The gap of a pair of locking pliers is set by a screw in the end of the upper handle. It is turned by thumb and finger, sometimes in gloves.

- Nut: M8 × 1.25, 12 mm long, in the handle's neck. Datum: the neck's rear face.
- The screw's tip must reach 47 mm ahead of the datum and back off to 16.5 mm, with the whole nut engaged throughout.
- The tip pushes on the round end of a link, 6 mm thick and 4.8 mm in radius, which swings and slides a little across it.
- Thrust: 7 kN when locked, but only a light spring force while it is being turned.
- The setting must hold between uses.
- Plated against damp; 100,000 a year.

A reach of 47 mm sets the length: 55 mm from tip to knob leaves 8 mm between knob and neck at the tightest setting. Thread covers 53 mm, and a 7.2 mm relief lets the rolled thread end short of the knob.

The thrust gives 7 kN / 32.8 mm² = 213 MPa at the thread's root, which quenched and tempered 23MnB4 carries easily. The coarse M8 thread has a lead angle of 3.2°, so thrust cannot turn it.

This steel also heads cold. The shank is extruded, the knob headed in two blows, and the thread and knurl rolled, so nothing is turned on a lathe.

The knob is 16 mm across and 9 mm long, with a diamond knurl for greasy fingers. The tip is flat, so the link's end can slide across it. A 0.8 mm chamfer starts the thread and leaves a 6.4 mm flat, just wider than the link.

CAD program (FreeCAD, mm):

```python
"""Adjusting screw. Origin at the middle of the tip, z toward the knob; the neck's rear face lies at z = 16.5 to 47, by the setting."""

from math import cos, radians, sin
import FreeCAD as App
import Part
from FreeCAD import Vector

THREAD_D = 8
SHANK_L, THREAD_L, CORE_D, TIP_CHAMFER = 55, 53, 7.2, 0.8
KNOB_D, KNOB_L, KNOB_R, KNURLS, KNURL_DEPTH, KNURL_TWIST = 16, 9, 2, 24, 0.25, 45
NECK_R = 0.5


def polar(radius, angle):
    return radius * cos(radians(angle)), radius * sin(radians(angle))


def arc(x, z, radius, start, end):
    points = [polar(radius, angle) for angle in (start, (start + end) / 2, end)]
    return Part.Arc(*[Vector(x + dx, 0, z + dz) for dx, dz in points]).toShape()


thread, core, knob, top = THREAD_D / 2, CORE_D / 2, KNOB_D / 2, SHANK_L + KNOB_L
shank = Part.makePolygon([
    Vector(0, 0, 0),
    Vector(thread - TIP_CHAMFER, 0, 0),
    Vector(thread, 0, TIP_CHAMFER),
    Vector(thread, 0, THREAD_L),
    Vector(core, 0, THREAD_L),
    Vector(core, 0, SHANK_L - NECK_R),
])
profile = Part.Wire(shank.Edges + [
    arc(core + NECK_R, SHANK_L - NECK_R, NECK_R, 180, 90),
    Part.makeLine(Vector(core + NECK_R, 0, SHANK_L), Vector(knob - KNOB_R, 0, SHANK_L)),
    arc(knob - KNOB_R, SHANK_L + KNOB_R, KNOB_R, -90, 0),
    Part.makeLine(Vector(knob, 0, SHANK_L + KNOB_R), Vector(knob, 0, top - KNOB_R)),
    arc(knob - KNOB_R, top - KNOB_R, KNOB_R, 0, 90),
    Part.makeLine(Vector(knob - KNOB_R, 0, top), Vector(0, 0, top)),
    Part.makeLine(Vector(0, 0, top), Vector(0, 0, 0)),
])
screw = Part.Face(profile).revolve(Vector(0, 0, 0), Vector(0, 0, 1), 360)
# turn the seam into a groove, so that it splits no diamond
screw.rotate(Vector(0, 0, 0), Vector(0, 0, 1), 90 / KNURLS)

# diamond knurl: a star twisted each way
teeth = [Vector(*polar(knob + 0.05 - k % 2 * KNURL_DEPTH, 180 * k / KNURLS), 0) for k in range(2 * KNURLS)]
star = Part.makePolygon(teeth + teeth[:1])
spine = Part.Wire([Part.makeLine(Vector(0, 0, 0), Vector(0, 0, KNOB_L))])
for left_handed in (False, True):
    helix = Part.makeHelix(360 / KNURL_TWIST * KNOB_L, KNOB_L, 1, 0, left_handed)
    sweep = Part.BRepOffsetAPI.MakePipeShell(spine)
    sweep.setAuxiliarySpine(helix, True, False)
    sweep.add(star)
    sweep.build()
    sweep.makeSolid()
    ring = Part.makeCylinder(KNOB_D, KNOB_L).cut(sweep.shape())
    ring.translate(Vector(0, 0, SHANK_L))
    screw = screw.cut(ring)

result = screw
Part.show(result)
```
